Behind the forks of a driverless pallet truck, an upright steel bulkhead rises 95 mm past a fixed rear panel and draws 12 mm toward it. The slot between them must be covered so that nobody reaches in. Measure from the bulkhead's front face and top edge. The panel's face lies 49 mm behind when lowered, and two notches in it, out to 335 mm from the centre line, reach 102 mm up. The cover rides on the bulkhead, which has M6 threads 16 mm below its edge at ±115 and ±345. A soft strip closes the remaining gap and needs a level seat about 10 mm wide along the top. Keep 25 mm from the panel for fingers in every position, and stay within ±385. We build 300 trucks a year.

One fold does the job: a 1.9 mm steel sheet, laser cut and bent, lies flat on the bulkhead and turns back at the top.

It stands 110 mm above the bulkhead's edge, 8 mm higher than the notches. At 720 mm wide it overlaps them by 25 mm on each side. The lower 30 mm lap the bulkhead and take the four screws through 6.6 mm holes.

The lip is 12.8 mm deep, which gives the soft strip its seat and stiffens the long free edge. Its rear edge lies 38 mm from the panel when lowered. After the bulkhead has drawn in by 12 mm, more than 25 mm remain. A deeper lip would break that limit.

CAD program (CadQuery, mm):

```python
"""Lift guard. Rises with the bulkhead, and covers the slot and the notches above it.

x runs across from the centre line, y toward the fork tips, z up from the floor, forks lowered.
The bulkhead's front face lies at y = 32.94, its top edge at z = 690.
"""

import cadquery as cq

GA14 = 1.9
PL8 = 7.94
CLEAR = {3: 3.4, 4: 4.5, 5: 5.5, 6: 6.6, 8: 9, 10: 11, 12: 13.5}  # clearance holes
BULKHEAD_Y = 25
GUARD_X = 360
GUARD_Z = (660, 800)
GUARD_LIP = 22
GUARD_SCREWS = [(x, 674) for x in (-345, -115, 115, 345)]

back = BULKHEAD_Y + PL8 + GA14
inside = 2  # bend radius
outside = inside + GA14

guard = (
    cq.Workplane("YZ")
    .moveTo(back, GUARD_Z[0])
    .lineTo(back, GUARD_Z[1] - outside)
    .tangentArcPoint((back - outside, GUARD_Z[1]), relative=False)
    .lineTo(GUARD_LIP, GUARD_Z[1])
    .lineTo(GUARD_LIP, GUARD_Z[1] - GA14)
    .lineTo(back - outside, GUARD_Z[1] - GA14)
    .tangentArcPoint((back - GA14, GUARD_Z[1] - outside), relative=False)
    .lineTo(back - GA14, GUARD_Z[0])
    .close()
    .extrude(GUARD_X, both=True)
)
screws = (
    cq.Workplane("XZ", origin=(0, back, 0))
    .pushPoints(GUARD_SCREWS)
    .circle(CLEAR[6] / 2)
    .extrude(GA14)
)

result = guard.cut(screws)
```
